This diaphragm turns a coil's movement into sound in a small ceiling speaker. Depths run rearward from its outer edge.

- Coil tube: 20.1 mm outside, front end 4.9 mm deep, glued inside the cone. An insulating sleeve on it begins 6.5 mm deep.
- Rubber surround: glued to the front, from a radius of 15.8 mm to the outer edge. Its flexing roll begins at radius 17.7 mm and must stay free.
- Dust cap: 24.2 mm across, glued to the front.
- Force from the coil: 14 N peak, along the axis.
- As light as its stiffness allows; splashes and damp must not soften it.
- 30,000 a year.

Paper would soften in the damp, so the cone is aluminium foil, 0.1 mm thick, drawn in two steps. The tools pinch off rim and neck.

The outer edge is at radius 17.5 mm, just inside the surround's roll. From there to the neck is 7.3 mm inward and 4.9 mm back, which gives a slope of 34°. The slope lets the foil carry the coil's force as a membrane: at the neck it is 14 / (2π × 10.2 × 0.1 × sin 34°) = 4 MPa. A flat foil disc would have to carry it in bending.

The neck is 1.4 mm long, for the glue, and stops short of the sleeve. It is 20.3 mm inside, so there is 0.1 mm all round for glue while the coil is centred separately. The straight slope also gives surround and dust cap a plain conical face.

CAD program (FreeCAD, mm):

```python
"""Cone. z runs rearward along its axis; the outer edge, where the brief's depths start, is at z = 7."""

from math import cos, radians, sin, tan
import FreeCAD as App
import Part
from FreeCAD import Vector

RING_Z0 = 7
NECK_PLAY = 0.1
FORMER_R = 10.05
FOIL = 0.1
CONE_R, CONE_SLOPE, NECK_L = 17.5, 34, 1.4
BEND_R = 0.8


def on_cone(r, thickness=-FOIL):
    """(r, z) of the middle of a layer that lies on the cone's front; without a thickness, of the cone itself."""
    return r, RING_Z0 + (CONE_R - r) * tan(radians(CONE_SLOPE)) - (FOIL + thickness) / 2 / cos(radians(CONE_SLOPE))


r, z = on_cone(FORMER_R + NECK_PLAY + FOIL / 2)
thickness = FOIL

# centre of the bend between cone and neck
bend_r = r + BEND_R
bend_z = z + BEND_R * tan(radians(90 - CONE_SLOPE) / 2)


def on_bend(radius, angle):
    """Point around the centre of the bend, in the XZ plane."""
    return Vector(bend_r + radius * cos(radians(angle)), 0, bend_z + radius * sin(radians(angle)))


neck_angle, cone_angle = 180, 270 - CONE_SLOPE
mid_angle = (neck_angle + cone_angle) / 2
outer, inner = BEND_R + thickness / 2, BEND_R - thickness / 2

# the cone's rim is cut square to its slope
rim_r, rim_z = on_cone(CONE_R)
dr = thickness / 2 * sin(radians(CONE_SLOPE))
dz = thickness / 2 * cos(radians(CONE_SLOPE))

outer_bend = Part.Arc(on_bend(outer, neck_angle), on_bend(outer, mid_angle), on_bend(outer, cone_angle))
rim = Part.makePolygon([
    on_bend(outer, cone_angle),
    Vector(rim_r - dr, 0, rim_z - dz),
    Vector(rim_r + dr, 0, rim_z + dz),
    on_bend(inner, cone_angle),
])
inner_bend = Part.Arc(on_bend(inner, cone_angle), on_bend(inner, mid_angle), on_bend(inner, neck_angle))
neck = Part.makePolygon([
    on_bend(inner, neck_angle),
    Vector(r + thickness / 2, 0, z + NECK_L),
    Vector(r - thickness / 2, 0, z + NECK_L),
    on_bend(outer, neck_angle),
])

profile = Part.Wire([outer_bend.toShape(), *rim.Edges, inner_bend.toShape(), *neck.Edges])
result = Part.Face(profile).revolve(Vector(0, 0, 0), Vector(0, 0, 1), 360)
Part.show(result)
```
